The platform's three base modules are tied together on the inside by braces. A brace is two upright walls; in two of the three, power and control leads run between them. Your part closes it on top and keeps the walls from spreading or twisting. Horizontal forces go into the floor through the feet, so no large load arrives here.

Take y from the machine's centre and x from the brace's middle. The walls' facing sides are at y 440 and 556, and their top edges at z 194 above the floor. Each wall has five holes for M8 screws, put in from outside, at x 0, ±138 and ±276, z 178. At both ends stand the modules' panels, 676 mm from the centre and at 60° to the brace. There the walls rise to z 315 and are bent onto the panels; the heads of the outer wall's M8 screws stand between the walls, 12 mm off the panel. The cover is fitted last, from above. 120 a year, indoors.

Since the screws come from outside and the cover goes on last, nobody can hold a nut inside. The cover therefore brings its own: ten M8 nuts pressed into two flanges that point down.

I fold it from 4 mm S235. It is 115 mm over the flanges, 1 mm less than the space between the walls. At the full 116 mm there would be no play: paint and the tolerance of two folds could make it over half a millimetre too wide to go in from above. The screws draw each wall in by the last 0.5 mm, and that turns two loose walls into one deep channel. The flanges are 800 mm long and reach below the screw line at z 178.

The top is a trapezium, about 1006 mm long on the inner side and 892 mm on the outer, so its slanted ends stay 16 mm off the modules' panels and pass the screw heads there by 4 mm. Seven openings of 66 × 56 mm save 0.8 kg and leave the edges, which do the work, whole.

The model, in CadQuery:

```python
"""Brace cover."""

import math
import cadquery as cq

MODULE_R = 817  # machine centre to a module's middle plane
SHEET = 4
CLINCH = {4: 5.4, 5: 6.4, 6: 8.7, 8: 10.5}  # holes for self-clinching nuts
PANEL_Y = 141
BRACE_R = (440, 560)
BRACE_TOP = 200
BRACE_SCREWS, BRACE_SCREW_Z = range(-276, 277, 138), 178
BRACE_PLAY = 0.5  # between the cover and each wall, until the screws draw the wall in


def sin(angle):
    return math.sin(math.radians(angle))


def cos(angle):
    return math.cos(math.radians(angle))


def along_module(r, y):
    """Where a wall that stands r from the centre across a corner reaches y."""
    return (r - y * sin(30)) / cos(30)


half, short = 400, MODULE_R - PANEL_Y - 16
near, far = BRACE_R[0] + 2 * SHEET + BRACE_PLAY, BRACE_R[1] - 3 * SHEET - BRACE_PLAY
middle = (near + far) / 2
leg = 28  # flange length beyond its bend
height = leg + 2 * SHEET
x_near, x_far = along_module(short, near), along_module(short, far)

top = (
    cq.Workplane("XY", origin=(0, 0, BRACE_TOP - SHEET))
    .polyline([(x_near, near), (x_far, far), (-x_far, far), (-x_near, near)])
    .close()
    .extrude(SHEET)
    .edges("|Z")
    .fillet(4)
)

# The two flanges with their bends, joined by the sheet between them
base = cq.Workplane("XY", origin=(0, middle, BRACE_TOP - height))
inside = (
    base.box(2 * half, far - near + 2 * SHEET, height - SHEET, centered=(True, True, False))
    .edges("|X and >Z")
    .fillet(SHEET)
)
channel = (
    base.box(2 * half, far - near + 4 * SHEET, height, centered=(True, True, False))
    .edges("|X and >Z")
    .fillet(2 * SHEET)
    .cut(inside)
    .edges("|Y and <Z")
    .fillet(5)
)

windows = (
    cq.Workplane("XY", origin=(0, middle, BRACE_TOP - SHEET))
    .rarray(115, 1, 7, 1)
    .rect(66, 56)
    .extrude(SHEET)
    .edges("|Z")
    .fillet(8)
)

screw_holes = (
    cq.Workplane("XZ", origin=(0, middle, 0))
    .pushPoints([(x, BRACE_SCREW_Z) for x in BRACE_SCREWS])
    .circle(CLINCH[8] / 2)
    .extrude(70, both=True)
)

result = top.union(channel).cut(windows).cut(screw_holes)
```
